The upper arm's half of an elbow brace hangs on one flat bar, which joins the powered joint to two cuff carriers. Datum: the inner carrier's first edge, y positive toward the shoulder, x from the bar's middle.
- Joint's lug: 16 mm wide, y -28.4 to -4.5, against the outer face. M4 countersunk screws from the arm's side at y -23 and -12; two 3 mm dowels at x ±5, y -17.5 stand 3.9 mm proud.
- Carriers slide over it with a channel of 22.4 x 4.4 mm.
- Inner carrier: fixed by an M4 screw at y 23.5.
- Outer carrier: its M4 clamping screw starts at y 45.5 and travels 40 mm outward, to a stop. Pushed in, this carrier ends at y 99, and nothing may stick out.
- Loads: 20 N m in the bar's plane; a knock bends it flatwise with 12.6 N m at y -12.
- Sweat; ten a year.

Flatwise bending decides this bar. The channel allows 22 x 4 mm with 0.2 mm of play a side. At the countersunk hole at y -12 the remaining section has a modulus of 40 mm³, so 12.6 N m gives 315 MPa. That calls for 7075-T6, with a yield of 503, and for full thickness over the lug: at 3 mm the stress would be about 570 MPa.

In the bar's plane the two dowels carry the torque, 20 / 0.010 = 2,000 N each, in slip holes of 3.02 mm. The screws only clamp.

The inner carrier's screw has a thread in the bar. The outer one runs in a slot 4.4 mm wide and 44 mm long, whose ends stop it after 40 mm. The bar ends at y 98, inside the carrier. It is milled from flat stock in two set-ups, with 2 mm corners. Bare 7075 pits in sweat, most of all beside the steel screws, so the bar is anodised after milling, about 0.01 mm thick, and sealed. The dowel holes and the M4 thread are plugged meanwhile, so that they keep their size. They stay bare, so the dowels are greased when the bar goes on, and the inner carrier's screw is set with threadlocker, which keeps sweat out of its thread.

The model, in CadQuery:

```python
"""Upper bar. Anodised and sealed after milling, with the dowel holes and the M4 thread plugged."""

import cadquery as cq

PIN_SLIP = 3.02
UPPER_START = 68
UPPER_BAR_FROM = 39.5
UPPER_SCREWS = (45, 56)
UPPER_DOWEL_X = 5
BAR_W, BAR_T, BAR_TO = 22, 4, 98
SLIDE = 40
SLIDE_SLOT = 4.4
INNER_L = 34
INNER_SCREW, OUTER_SCREW = 23.5, 11.5

UPPER_DOWELS = [(side * UPPER_DOWEL_X, sum(UPPER_SCREWS) / 2) for side in (1, -1)]

start = UPPER_BAR_FROM - UPPER_START
screws = [(0, y - UPPER_START) for y in UPPER_SCREWS]
dowels = [(x, y - UPPER_START) for x, y in UPPER_DOWELS]
first = INNER_L + OUTER_SCREW

# this bar goes without a recess over the lug, since a knock from the side needs its full thickness there
flat = (
    cq.Workplane("XY")
    .moveTo(0, (start + BAR_TO) / 2)
    .rect(BAR_W, BAR_TO - start)
    .extrude(-BAR_T)
    .edges("|Z")
    .fillet(2)
)

flat = (
    flat.copyWorkplane(cq.Workplane("XY"))
    .pushPoints([(0, first + SLIDE / 2)])  # its ends stop the slide at the screw
    .slot2D(SLIDE + 4, SLIDE_SLOT, 90)
    .cutThruAll()
    .copyWorkplane(cq.Workplane("XY"))
    .pushPoints([(0, INNER_SCREW)])
    .circle(4 / 2)
    .cutThruAll()
    .copyWorkplane(cq.Workplane("XY"))
    .pushPoints(dowels)  # they pass the torque
    .circle(PIN_SLIP / 2)
    .cutThruAll()
)

# clearance holes with a 90 degree countersink, from the underside
underside = cq.Plane(origin=(0, 0, -BAR_T), xDir=(-1, 0, 0), normal=(0, 0, -1))
result = (
    flat.copyWorkplane(cq.Workplane(underside))
    .pushPoints(screws)
    .cskHole(4.3, 9, 90)
)
```
